Each axis of a servo camera head needs a large gear, driven by a small pinion on the servo.

- Pinion: 20 teeth, module 0.8, 20° pressure angle, 6.35 mm wide, on 38.4 mm centres. The reduction is 3.8:1.
- Hub: a round boss, 27.94 mm across and 3.175 high, rises from a flat face. Four 6-32 threads lie round it on a 34 mm circle.
- The screws to be used are 6.35 mm long with low heads, 5.7 mm across. Each must have at least 3.5 mm of thread in the hub.
- A spacer stands on the boss's end, so the gear may not rise above the boss.
- Torque: 4.9 N m at stall, about a third of that in lasting use. The mesh is greased but open to dust.
- The head is over-heavy, so every gram counts.
- 1,000 a year.

A reduction of 3.8 gives 76 teeth and a pitch radius of 30.4 mm, so at stall the teeth carry 4.9 / 0.0304 = 161 N. The boss allows 3.175 mm of thickness, which is 1/8 inch plate. With all the load on one tooth, its root sees 161 / (3.175 × 0.8 × 0.435) = 146 MPa. I choose 7075-T6 for that. The blank is milled and bored, hobbed on its 28 mm bore so that teeth and boss run true, and then anodised.

A full-thickness web would leave the screws only 3.175 mm of thread. The web is therefore sunk by 0.5 mm on the heads' side, out to 54 mm, which gives 3.675 mm. The rim under the teeth keeps its full thickness.

Four curved slots, 8 mm wide, lie between the screws and save about 4 g. They leave 3.9 mm of rim below the tooth roots.

The part in CadQuery (millimetres):

```python
"""Gear."""

import math
import cadquery as cq

IN = 25.4
EDGE = 0.3  # broken edges
CLEAR_D = 3.7
SPOT_DEPTH = 0.5
MODULE = 0.8
PRESSURE_ANGLE, BACKLASH = 20, 0.04
GEAR_TEETH = 76
GEAR_T = IN / 8
GEAR_SLOT_R, GEAR_SLOT_W, GEAR_SLOT_ARC = 21.5, 8, 28
GEAR_WEB_D = 54  # sunk on the screws' side
HUB_PCD = 34
GEAR_BORE = 28
HUB_SCREW = HUB_PCD / 2 * math.cos(math.radians(45))
HUB_HOLES = [(x * HUB_SCREW, y * HUB_SCREW) for x, y in ((1, 1), (-1, 1), (-1, -1), (1, -1))]


def polar(radius, angle):
    return radius * math.cos(angle), radius * math.sin(angle)


def spur_outline(teeth):
    """Involute teeth, the first on +x."""
    pitch_r, angle = MODULE * teeth / 2, math.radians(PRESSURE_ANGLE)
    base_r, tip_r, root_r = pitch_r * math.cos(angle), pitch_r + MODULE, pitch_r - 1.25 * MODULE
    step = 2 * math.pi / teeth

    def half(radius):
        roll = math.acos(base_r / radius)
        return step / 4 - BACKLASH / 2 / pitch_r + math.tan(angle) - angle - math.tan(roll) + roll

    outline = cq.Workplane("XY").moveTo(*polar(root_r, -half(root_r)))
    for k in range(teeth):
        at = k * step
        outline = (
            outline
            .threePointArc(polar(pitch_r, at - half(pitch_r)), polar(tip_r, at - half(tip_r)))
            .threePointArc(polar(tip_r, at), polar(tip_r, at + half(tip_r)))
            .threePointArc(polar(pitch_r, at + half(pitch_r)), polar(root_r, at + half(root_r)))
            .threePointArc(polar(root_r, at + step / 2), polar(root_r, at + step - half(root_r)))
        )
    return outline.close()


def gear_slot():
    inner, outer = GEAR_SLOT_R - GEAR_SLOT_W / 2, GEAR_SLOT_R + GEAR_SLOT_W / 2
    end = math.radians(GEAR_SLOT_ARC / 2)
    return (
        cq.Workplane("XY")
        .moveTo(*polar(inner, -end))
        .threePointArc(polar(inner, 0), polar(inner, end))
        .tangentArcPoint(polar(outer, end), relative=False)
        .threePointArc(polar(outer, 0), polar(outer, -end))
        .tangentArcPoint(polar(inner, -end), relative=False)
        .close()
        .extrude(GEAR_T)
    )


gear = (
    spur_outline(GEAR_TEETH)
    .extrude(GEAR_T)
    .faces("<Z")
    .workplane(origin=(0, 0, 0))
    .cskHole(GEAR_BORE, GEAR_BORE + 2 * EDGE, 90)
    .faces(">Z")
    .workplane(origin=(0, 0, 0))
    .pushPoints(HUB_HOLES)
    .hole(CLEAR_D)
)

slot = gear_slot()
for k in range(4):
    gear = gear.cut(slot.rotate((0, 0, 0), (0, 0, 1), 90 * k))

result = (
    gear.faces(">Z")
    .workplane(origin=(0, 0, 0))
    .circle(GEAR_WEB_D / 2)
    .cutBlind(-SPOT_DEPTH)
)
```
